In a servo motor this end shield holds the rear shaft bearing and the brake. Four motors in each robot use it: 800 a year.

From the housing's rear face, in mm, backwards positive:
- Housing: bore 115.05; the windings end at -4.5. Outline 130 square, corners cut back to 42.8 from the centre lines with a radius of 8.5.
- Rear cover: seats at 12, bore 114.
- Four M5 tie screws pass at (58, 33), (-33, 58), (-58, -33) and (33, -58).
- Bearing 20 × 42 × 12, from 2 to 14. It must hold the shaft endways.
- Brake: flat plate, 100 outside and 36 inside, seated at 14; three M5 screws on a circle of 88, the first on +x, reach 10 deep. Brake torque 20 N m.
- Two leads of 1.6 pass through at 54 from the axis, on -x.
- Temperature 5 to 80 °C.

The bearing's fit when hot settles the material. Between 20 and 80 °C an aluminium seat of 42 would open about 0.03 mm more than the steel ring, three times the 0.01 clearance I want. Cast iron expands nearly as steel does. The shield is milled from solid.

The plate is 12 thick and follows the housing's outline. A spigot of 114.96, 3 long, centres it in the housing and stays 1.5 clear of the windings. On the other side a step 2 high centres the cover.

The bearing's seat is 12 deep. Its outer ring lies between a shoulder with a 35 bore and the brake plate, whose 36 bore overlaps it. But the plate does not clamp the ring: bearings of this size are made up to 0.12 narrower than 12, so between these two alone the shaft could shift that far endways. A shallower seat would bow the brake's plate. Instead the ring is bonded into its seat with bearing retaining compound, for which the 0.01 clearance is right. Over 10 of its width the bond has π × 42 × 10 = 1320 mm²; at only 5 N/mm² it holds 6.6 kN, and such a bearing may carry about 2.5 kN endways. The price is that a worn bearing must be heated to come out.

The brake's threads go through the full 17 mm. The leads have a 4 mm hole, just inside the spigot's edge.

The part in CadQuery (millimetres):

```python
"""Main servo shield. z = 0 is the motor's mounting face; the housing's rear face is at z = 92, and +z points backwards."""

import cadquery as cq

LEAD = 0.5
PLAY = 0.04
EASY = 0.01  # a bearing slips easily into its housing
CLEARANCE = {5: 5.5}
BEARINGS = {"6004": (20, 42, 12)}

# 130 frame, 9 N m, 2.8 kW, for J1, J3 and the table
width, notch, notch_r = 130, 42.8, 8.5
housing, shield_z, spigot, step = 92, 104, 3, 2
spigot_d, cover_d = 115, 114
ties, tie_m = [(58, 33), (-33, 58), (-58, -33), (33, -58)], 5
lead_r, lead_d = 54, 4
brake_circle, brake_m = 88, 5
_, rear_d, rear_width = BEARINGS["6004"]

# The motor's section: a square, with a notch over each mounting screw
shield = (
    cq.Workplane("XY", origin=(0, 0, housing))
    .rect(width, 2 * notch)
    .extrude(shield_z - housing)
    .union(
        cq.Workplane("XY", origin=(0, 0, housing))
        .rect(2 * notch, width)
        .extrude(shield_z - housing)
    )
    .edges("|Z and (>X or <X or >Y or <Y)")
    .fillet(2)
    .edges("|Z")
    .edges(cq.selectors.BoxSelector((-50, -50, housing - 1), (50, 50, shield_z + 1)))
    .fillet(notch_r)
)

# Spigots for the housing and the cover
shield = (
    shield.faces("<Z")
    .workplane(origin=(0, 0, 0))
    .circle((spigot_d - PLAY) / 2)
    .extrude(spigot)
    .faces("<Z")
    .edges()
    .chamfer(LEAD)
    .faces(">Z")
    .workplane(origin=(0, 0, 0))
    .circle((cover_d - PLAY) / 2)
    .extrude(step)
)

# the bearing's outer ring is bonded into its seat with retaining compound
shield = (
    shield.faces(">Z")
    .workplane(origin=(0, 0, 0))
    .hole(rear_d + EASY, rear_width)
    .faces(">Z")
    .edges()
    .chamfer(LEAD)
    .faces(">Z")
    .workplane(origin=(0, 0, 0))
    .hole(rear_d - 7)
)

# Tie screws, the brake's tapped holes and the way for its lead
shield = (
    shield.faces(">Z")
    .workplane(origin=(0, 0, 0))
    .pushPoints(ties)
    .hole(CLEARANCE[tie_m])
    .faces(">Z")
    .workplane(origin=(0, 0, 0))
    .polarArray(brake_circle / 2, 0, 360, 3)
    .hole(brake_m)
    .faces(">Z")
    .workplane(origin=(0, 0, 0))
    .pushPoints([(-lead_r, 0)])
    .hole(lead_d)
)

result = shield
```
